This stay props up an idle powered leg of a gait trainer, and is tipped aside by hand before the leg moves. All sizes are from its hinge axis, which runs fore and aft.

- Hinge: an M6 bolt through two lugs, 32.9 mm apart inside. The base rail lies 14 mm below the axis.
- Travel: from 14° inboard to 5° outboard of plumb. Both ends are set by 6.3 mm wide arc slots in the lugs, at 30 mm radius. Its own weight must hold it at either end.
- Parked, it bears the rear face of the thigh. Measured up the leaning stay, that face runs from 48 mm forward at 456 mm up to 27 mm forward at 486 mm up.
- Load there: about 170 N, square to the face.
- A flat 2 mm rubbing strip is bonded to its inner side above the lugs.
- Indoor use; 200 a year.

The load pushes the stay back and down at its top, so it is a flat bar set edgewise to that push. I mill it from 12.7 mm 6061 plate, which is light to tip by hand and gives the strip a flat side.

The foot is 32 mm wide and leaves 0.45 mm to each lug. The bar then curves forward and narrows to 25 mm near the top, where the bending is small. Its end is cut along the thigh's rear face, so it bears along a line about 25 mm long and not on a corner. It doesn't bear over its full thickness: the end is milled square to the plate, and the 14° lean turns it some 8° from that face. At 170 N the line carries only 7 N/mm.

Two holes run through the foot from front to back: 6.2 mm for the hinge bolt, and a reamed one 30 mm above it for a pressed 6 mm stop pin. At the hinge about 63 N m acts on a section weakened by the bolt hole, which gives some 57 MPa. The foot ends 10 mm below the axis, so its corner clears the rail by nearly 3 mm when the stay leans.

The part in FreeCAD (millimetres):

```python
"""Front strut."""

import math
import FreeCAD as App
import Part
from FreeCAD import Vector


def polar(radius, angle):
    return radius * math.cos(math.radians(angle)), radius * math.sin(math.radians(angle))


T48 = 4.76
T127 = 12.7
DOWEL_6 = 5.97
BASE_Z = 125
RAIL_H = 40
RAIL_Y = 450  # the base rail and the hinge, out from the machine's middle
BASE_TOP = BASE_Z + RAIL_H
FRONT_STRUT_X = 285
STAY_W = 32
STAY_TOP = (622, 652)
STAY_REST = 30
STAY_PIVOT = 14
STAY_STOP_R = 30
STAY_EDGES = [(80, -16, 16), (240, -22, 9), (402, -25, 0)]  # height above the hinge, front and rear edge
HIP_X, HIP_Z = 360, 858
LEG_Y = 310
HIP_POSE = 34
SLEEVE = 50
KNEE_HALF = SLEEVE / 2
KNEE_OUT = KNEE_HALF + T48


def outline(points, y):
    """A face across y through the corners (x, z, radius)."""
    corners = [(Vector(x, y, z), radius) for x, z, radius in points]
    ends = []
    for (before, _), (p, radius), (after, _) in zip(corners[-1:] + corners[:-1], corners, corners[1:] + corners[:1]):
        a, b = (before - p).normalize(), (after - p).normalize()
        half = a.getAngle(b) / 2
        reach, crown = radius / math.tan(half), radius / math.sin(half) - radius
        ends.append((p + a * reach, p + (a + b).normalize() * crown, p + b * reach))
    edges = []
    for (start, crown, end), following in zip(ends, ends[1:] + ends[:1]):
        edges.append(Part.Arc(start, crown, end).toShape())
        edges.append(Part.LineSegment(end, following[0]).toShape())
    return Part.Face(Part.Wire(edges))


def stay_outline(foot):
    """From its hinge, z along the bar. Its top lies along the back of the parked thigh."""
    rise, run = polar(1, HIP_POSE)
    top = [(HIP_X - FRONT_STRUT_X + (STAY_REST + 0.2 + (z - HIP_Z) * run) / rise, math.hypot(z - BASE_TOP - STAY_PIVOT, RAIL_Y - LEG_Y - KNEE_OUT), 4) for z in STAY_TOP]
    return [(STAY_W / 2, foot, 3), *((x, z, 100) for z, _, x in STAY_EDGES), *top[::-1], *((x, z, 100) for z, x, _ in STAY_EDGES[::-1]), (-STAY_W / 2, foot, 3)]


part = outline(stay_outline(-10), -T127 / 2).extrude(Vector(0, T127, 0))
for z, d in [(0, 6.2), (STAY_STOP_R, DOWEL_6)]:
    part = part.cut(Part.makeCylinder(d / 2, 2 * STAY_W, Vector(-STAY_W, 0, z), Vector(1, 0, 0)))

result = part
Part.show(result)
```
